One hundred a year: the block that holds eight pipetting cylinders in a row.

Datum: centre of its top face; y along the row.

- Cylinders: at 9 mm pitch on x = 0, dropped in from above. Flange 7.8 mm across and 6 mm long, flush with the top; shank 6 mm. Pulling a tip off loads one with 16.5 N downward.
- Cover plate on top, with M2.5 screws at (±5.8, 0). M2.5 pillars at (±5.8, ±27) carry the block.
- Two 3 mm locating pins rise at (5.8, 9) and (-5.8, -9).
- Tip stripper: its collar rests against the underside, 18.1 mm below the top. It hangs on 3 mm shoulder bolts at (5.8, 18) and (-5.8, -18). A 4.4 mm return spring round each bolt is 16 mm long as fitted, its upper end 0.6 mm below the top. A 5 mm spacer under the bolt's head bears on it there, and sinks 7 mm further when tips are stripped.
- A shell surrounds it: inside radius 10 mm about the end channels.

Everything but the cylinders has to fit between them. The given positions all lie midway between channels, so the block can be 19 mm wide with round ends, 82 mm long, and clears the shell by 0.5 mm. I mill it from aluminium 6061, all main bores from the top in one setting, which keeps the pitch true.

Each cylinder has a 6.1 mm bore and a 7.9 mm counterbore, 6 mm deep. The ledge takes the pull of a tip; 1.1 mm of wall remains between neighbours. The springs and their spacers sit in 5.4 mm bores, 16.6 mm deep, over a 1.5 mm floor with a 3.2 mm hole for the bolt. The thinnest wall, 0.7 mm, is between such a bore and a flange; it carries no load.

The pins are pressed 5 mm deep. The M2.5 threads are blind, with 4.5 mm of use.

CAD program (FreeCAD, mm):

```python
"""Cylinder block. The brief's datum, the centre of the top face, lies at (0, 0, -161.9) here."""

import FreeCAD as App
import Part
from FreeCAD import Vector

UP, DOWN = Vector(0, 0, 1), Vector(0, 0, -1)
PITCH = {2: 0.4, 2.5: 0.45, 3: 0.5, 4: 0.7, 5: 0.8, 6: 1, 8: 1.25}
PRESS = 0.02
LEAD_IN = 0.3
DATUM_D = 3  # the two locating pins
POINT = 0.3  # a drill's point, in diameters


def grid(xs, ys, zs):
    return [(x, y, z) for x in xs for y in ys for z in zs]


def both(half, middle=0):
    return (middle - half, middle + half)


def row(count, pitch, middle=0):
    return [middle + (k - (count - 1) / 2) * pitch for k in range(count)]


EJECT = 7
WELL = 9
YOKE_Z = (-120, -114)
CHANNELS, TIE_L, SEAL_T = row(8, WELL), 40, 1.9
SEAL_TOP = YOKE_Z[0] - TIE_L
EJECTOR_SHOULDER = (3, 25)
EJECTOR_HEAD = 2
SPRING_SEAT = 16.6
SPRING_BORE = 5.4
BLOCK_X, BLOCK_TOP, BLOCK_BOTTOM = 9.5, SEAL_TOP - SEAL_T, SEAL_TOP + EJECT - EJECTOR_HEAD - EJECTOR_SHOULDER[1]
TIE_X = 5.8
TIES, EJECTORS = grid(both(TIE_X), both(3 * WELL), [SEAL_TOP]), [(TIE_X, 2 * WELL), (-TIE_X, -2 * WELL)]
HEAD_PINS = [(TIE_X, WELL), (-TIE_X, -WELL)]
HEAD_PIN_DEPTH = 5
FLANGE = (7.8, 6)
NOZZLE_D = 6
SEAL_SCREWS = grid(both(TIE_X), [0], [SEAL_TOP])


def hole(points, steps):
    """Holes through steps of (diameter, depth), in a face that looks up."""
    solids = []
    for p in points:
        for (d1, start), (d2, end) in zip(steps, steps[1:]):
            if end == start:
                continue
            base = Vector(*p) + DOWN * start
            if d1 == d2:
                solids.append(Part.makeCylinder(d1 / 2, end - start, base, DOWN))
            else:
                solids.append(Part.makeCone(d1 / 2, d2 / 2, end - start, base, DOWN))
    return solids


def ream(points, d, depth):
    """For a pin, with a lead-in. A blind hole is drilled on past the reamer."""
    pilot, end = round(d - 0.14, 1), depth + 0.7
    return hole(points, [(d + 2 * LEAD_IN, 0), (d, LEAD_IN), (d, depth), (pilot, depth), (pilot, end), (0, end + POINT * pilot)])


def tap(points, m, depth):
    """A blind thread is tapped 1.5 pitches past depth and drilled 1.6 pitches past that."""
    core, thread = round(m - PITCH[m] + 0.001, 2 if m < 3 else 1), depth + 1.5 * PITCH[m]
    end = thread + 1.6 * PITCH[m]
    return hole(points, [(m, 0), (m, thread), (core, thread), (core, end), (0, end + POINT * core)])


def counterbore(points, d, depth, bore, sink):
    return hole(points, [(bore, 0), (bore, sink), (d, sink), (d, depth)])


def stadium(z, radius):
    """The head's plan: round ends about the outer channels."""
    y1, y2 = CHANNELS[0], CHANNELS[-1]
    a, b = Vector(radius, y1, z), Vector(radius, y2, z)
    c, d = Vector(-radius, y2, z), Vector(-radius, y1, z)
    edges = [
        Part.LineSegment(a, b).toShape(),
        Part.Arc(b, Vector(0, y2 + radius, z), c).toShape(),
        Part.LineSegment(c, d).toShape(),
        Part.Arc(d, Vector(0, y1 - radius, z), a).toShape(),
    ]
    return Part.Face(Part.Wire(edges))


height = BLOCK_TOP - BLOCK_BOTTOM
part = stadium(BLOCK_BOTTOM, BLOCK_X).extrude(UP * height)
part = part.cut(counterbore(grid([0], CHANNELS, [BLOCK_TOP]), NOZZLE_D + 0.1, height, FLANGE[0] + 0.1, FLANGE[1]))
part = part.cut(counterbore([(*e, BLOCK_TOP) for e in EJECTORS], EJECTOR_SHOULDER[0] + 0.2, height, SPRING_BORE, SPRING_SEAT))
part = part.cut(tap([(x, y, BLOCK_TOP) for x, y, _ in TIES + SEAL_SCREWS], 2.5, 4.5))
part = part.cut(ream([(*p, BLOCK_TOP) for p in HEAD_PINS], DATUM_D - PRESS, HEAD_PIN_DEPTH))

result = part.removeSplitter()
Part.show(result)
```
